Please design the plate that closes the rear of a robot's base and holds its cable connector. Datum: the plate's centre, seen from outside, y up.

The base has a 78 × 64 mm window there, an O-ring on a line of 82.6 × 69.6 mm round it, and M4 threads at x = ±46, y = 0 and ±33, which go right through its 8 mm wall. Its face is 105 mm wide at the narrowest, and runs from y = −46 to +41.

The connector is centred at y = −13: its insert, 50 × 34 mm, passes through, and its 80 × 43 mm flange has four M4 screws on 70 × 32 mm. Behind the plate, a circuit board stands on four M3 screws at x = ±34, y = 18 and −22; these come from inside.

Water jets and weld dust outside. The plate comes off when a battery is changed. 400 a year.

Every hole is square to one flat face, so this is a laser-cut blank, tapped afterwards. I choose 4 mm mild steel: connector and board can screw straight into it without nuts, and an M4 thread gets nearly six turns. Zinc plating keeps off rust.

The outline is 104 × 78 mm with 4 mm corners. That covers the O-ring all round and stays on the base's face. Six 4.5 mm holes take the base's screws, outside the seal. Their threads open into the base, so water could creep in along them past the O-ring: these six screws need a sealing patch.

The cut-out for the connector is 52 × 35 mm, so its insert passes with 1 mm a side across and 0.5 mm in height. The four M4 and four M3 threads lie inside the O-ring and go right through, so their screws need a sealing patch. The closest pair still has 3.5 mm of steel between the holes.

The part in OpenSCAD (millimetres):

```openscad
// Connector plate.

$fn = 96;

CLEAR = 4.5;
PLATE_WIDTH = 104;
PLATE_HEIGHT = 78;
PLATE_LEVEL = 46;
PLATE = 4;
PLATE_SCREWS = [92, 33];
INLET_LEVEL = 33;
INLET_SCREWS = [70, 32];
INLET_CUT = [52, 35];
BATTERY_LEVEL = 64;
BATTERY_SCREWS = [68, 40];

module rounded_rectangle(size, r) {
    offset(r) square([size[0] - 2 * r, size[1] - 2 * r], center = true);
}

module plate_screws() {
    for (side = [1, -1], k = [-1, 0, 1])
        translate([side * PLATE_SCREWS[0] / 2, k * PLATE_SCREWS[1]]) children();
}

module inlet_screws() {
    for (x = [1, -1], y = [1, -1])
        translate([x * INLET_SCREWS[0] / 2, INLET_LEVEL - PLATE_LEVEL + y * INLET_SCREWS[1] / 2])
            children();
}

module board_screws() {
    for (y = [0, -BATTERY_SCREWS[1]], x = [1, -1])
        translate([x * BATTERY_SCREWS[0] / 2, y]) children();
}

module battery_screws() {
    translate([0, BATTERY_LEVEL - PLATE_LEVEL]) board_screws() children();
}

module plate_cut() {
    difference() {
        rounded_rectangle([PLATE_WIDTH, PLATE_HEIGHT], 4);
        plate_screws() circle(d = CLEAR);
        translate([0, INLET_LEVEL - PLATE_LEVEL]) rounded_rectangle(INLET_CUT, 2);
    }
}

module connector_plate() {
    linear_extrude(PLATE)
        difference() {
            plate_cut();
            inlet_screws() circle(2);
            battery_screws() circle(1.5);
        }
}

connector_plate();
```
